Design the arm that carries one motor of a quadcopter. 12,000 are needed a year, for left and right corners. Datum: frame centre, x forward, y left; the front left arm is described.

- Motor axis at (70.7, 84.3). Motor up to 30 mm across, four M3 screws on circles of 16 to 19 mm, shaft end protruding below.
- The root is clamped between two flat plates by M3 screws at (19.3, 20.4) and (12.2, 6.1). Their edge is about 77 mm from the motor axis. An M3 board screw passes at (15.25, 15.25).
- Neighbouring arms begin at the planes x = 0 and y = 0.
- A central key locates the root. Its tooth fills x = 4.1 to 7.9 up to y = 6.9; its bar fills x below 4.1 up to y = 2.4.
- Loads: 15 N thrust upward; a 50 N upward knock at the outer end, which must shield the motor.
- Motor lift at full thrust under 1 mm; mass under 12 g.

Lift and mass together choose the material. Aluminium would be stiff enough, but this shape would weigh about 19 g in it; in carbon-epoxy it is just under 11 g. I rout it from 5 mm twill with the fibres along the shank.

The shank is 9.6 mm wide and flares into the clamp. At the outer screw 8.4 mm of width remains beside the hole, with a modulus of 35 mm³. The knock gives 50 x 102/35 = 145 MPa there, against 600 MPa for the sheet. Thrust lifts the motor by about 0.5 mm.

Four radial slots take every motor circle from 16 to 19 mm, and a 7.5 mm bore clears the shaft. The tip runs 19.8 mm past the axis, beyond the motor's 15 mm radius.

The root has a 4 mm notch for the key's tooth, with 0.1 mm of play. The outer screw hole is close, at 3.1 mm; the others are 3.2 mm. Flat and without countersinks, the arm can be turned over for the opposite side.

The model, in FreeCAD:

```python
"""Arm."""

import math
import FreeCAD as App
import Part
from FreeCAD import Vector

ARM_T = 5
M3_CLOSE = 3.1
M3_CLEAR = 3.2
DIAGONAL, MOTOR_BEARING = 220, 50  # degrees from the nose
MOTOR = (DIAGONAL / 2 * math.cos(math.radians(MOTOR_BEARING)), DIAGONAL / 2 * math.sin(math.radians(MOTOR_BEARING)))
ARM_ANGLE = 51.2  # of the shank, from the nose
ARM_PLANE = App.Placement(Vector(*MOTOR, 0), App.Rotation(Vector(0, 0, 1), ARM_ANGLE))  # the front left arm: origin on the motor axis, X outward


def on_arm(x, y):
    """A point of the frame's plan, on the front left arm."""
    point = ARM_PLANE.inverse().multVec(Vector(x, y, 0))
    return point.x, point.y


def both_sides(*points):
    return [(x, side * y) for x, y in points for side in (1, -1)]


def four_ways(*points):
    return both_sides(*[(end * x, y) for x, y in points for end in (1, -1)])


def flipped(corners):
    return [(x, -y, r) for x, y, r in reversed(corners)]


OUTER_BOLT, INNER_BOLT = (-82, 0), (-97.6, -3.4)  # on the arm; the outer screw is a close fit in it, and the key stops it swinging about that
STACK_PITCH = 30.5  # flight controller and speed controller: 30.5 x 30.5, M3
STACK_HOLES = four_ways((STACK_PITCH / 2, STACK_PITCH / 2))
ARM_STACK_HOLE = on_arm(*STACK_HOLES[0])
SHANK_W = 9.6
MOTOR_CIRCLES = (16, 19)  # 22xx and 23xx motors: four M3 on circles of 16 to 19
MOTOR_SLOT_R, MOTOR_SLOT_RUN, MOTOR_SLOT_ANGLE = sum(MOTOR_CIRCLES) / 4, (MOTOR_CIRCLES[1] - MOTOR_CIRCLES[0]) / 2, 45
MOTOR_BORE = 7.5
GUARD_HOLE_X, GUARD_HOLE_L, GUARD_HOLE_W = 12.7, 6, 4.8
ARM_HEAD = [(20.3, 0, 5), (18.5, 4, 3.5), (12.5, 6.3, 10), (6.8, 10.8, 3.5), (0, 8.3, 7), (-7, 11.4, 4), (-17, SHANK_W / 2, 20)]
NOTCH_INNER, NOTCH_OUTER, NOTCH_FLOOR, PRONG_END = 4, 8, 7, 2.5  # the notch's flanks in X; its floor and the inner prong's end in Y
ROOT_PLAY = 0.1  # from root to root, and off every face of the key: room for outlines routed to +-0.05
NOSE_R, NOOK_R = 1.5, 1.2  # the noses of teeth and prongs lead in, and clear the inside corners that the cutter leaves
ROOT_FACE = ROOT_PLAY / 2
ARM_ROOT = [  # in the frame's plan
    (12, 21.3, 2), (10.8, 15.5, 5), (ROOT_FACE, 9.5, 1), (ROOT_FACE, PRONG_END, 1), (NOTCH_INNER, PRONG_END, NOSE_R), (NOTCH_INNER, NOTCH_FLOOR, NOOK_R),
    (NOTCH_OUTER, NOTCH_FLOOR, NOOK_R), (NOTCH_OUTER, ROOT_FACE, NOSE_R), (16, ROOT_FACE, 1), (23.1, 16, 20)]
ROOT_FLARE_X = -71
ARM_OUTLINE = [*ARM_HEAD, (ROOT_FLARE_X, SHANK_W / 2, 40), *[(*on_arm(x, y), r) for x, y, r in ARM_ROOT],
               (ROOT_FLARE_X, -SHANK_W / 2, 40), *flipped(ARM_HEAD[1:])]


def profile(corners):
    """A face with the given corners, each rounded by its own radius."""
    points = [Vector(x, y, 0) for x, y, _ in corners]
    arcs = []
    for i, (_, _, radius) in enumerate(corners):
        corner = points[i]
        back = (points[i - 1] - corner).normalize()
        ahead = (points[(i + 1) % len(points)] - corner).normalize()
        inward = (back + ahead).normalize()
        half = back.getAngle(ahead) / 2
        setback = radius / math.tan(half)
        middle = corner + inward * (radius / math.sin(half) - radius)
        arcs.append((corner + back * setback, middle, corner + ahead * setback))
    edges = []
    for i, (start, middle, end) in enumerate(arcs):
        edges.append(Part.Arc(start, middle, end).toShape())
        edges.append(Part.LineSegment(end, arcs[(i + 1) % len(arcs)][0]).toShape())
    return Part.Face(Part.Wire(edges))


UP = Vector(0, 0, 1)


def slot(x, run, width, angle=0):
    """A cutter for a slot along X, centred at x, then turned about the motor axis."""
    r = width / 2
    x1, x2 = x - run / 2, x + run / 2
    outline = Part.Wire([
        Part.LineSegment(Vector(x1, -r, 0), Vector(x2, -r, 0)).toShape(),
        Part.Arc(Vector(x2, -r, 0), Vector(x2 + r, 0, 0), Vector(x2, r, 0)).toShape(),
        Part.LineSegment(Vector(x2, r, 0), Vector(x1, r, 0)).toShape(),
        Part.Arc(Vector(x1, r, 0), Vector(x1 - r, 0, 0), Vector(x1, -r, 0)).toShape(),
    ])
    return Part.Face(outline).extrude(UP * ARM_T).rotated(Vector(0, 0, 0), UP, angle)


arm = profile(ARM_OUTLINE).extrude(UP * ARM_T)

cutters = [Part.makeCylinder(MOTOR_BORE / 2, ARM_T)]
for i in range(4):
    cutters.append(slot(MOTOR_SLOT_R, MOTOR_SLOT_RUN, M3_CLEAR, MOTOR_SLOT_ANGLE + 90 * i))
cutters.append(slot(GUARD_HOLE_X, GUARD_HOLE_L - GUARD_HOLE_W, GUARD_HOLE_W))
cutters.append(Part.makeCylinder(M3_CLOSE / 2, ARM_T, Vector(*OUTER_BOLT, 0)))
for x, y in (INNER_BOLT, ARM_STACK_HOLE):
    cutters.append(Part.makeCylinder(M3_CLEAR / 2, ARM_T, Vector(x, y, 0)))

result = arm.cut(cutters)
Part.show(result)
```
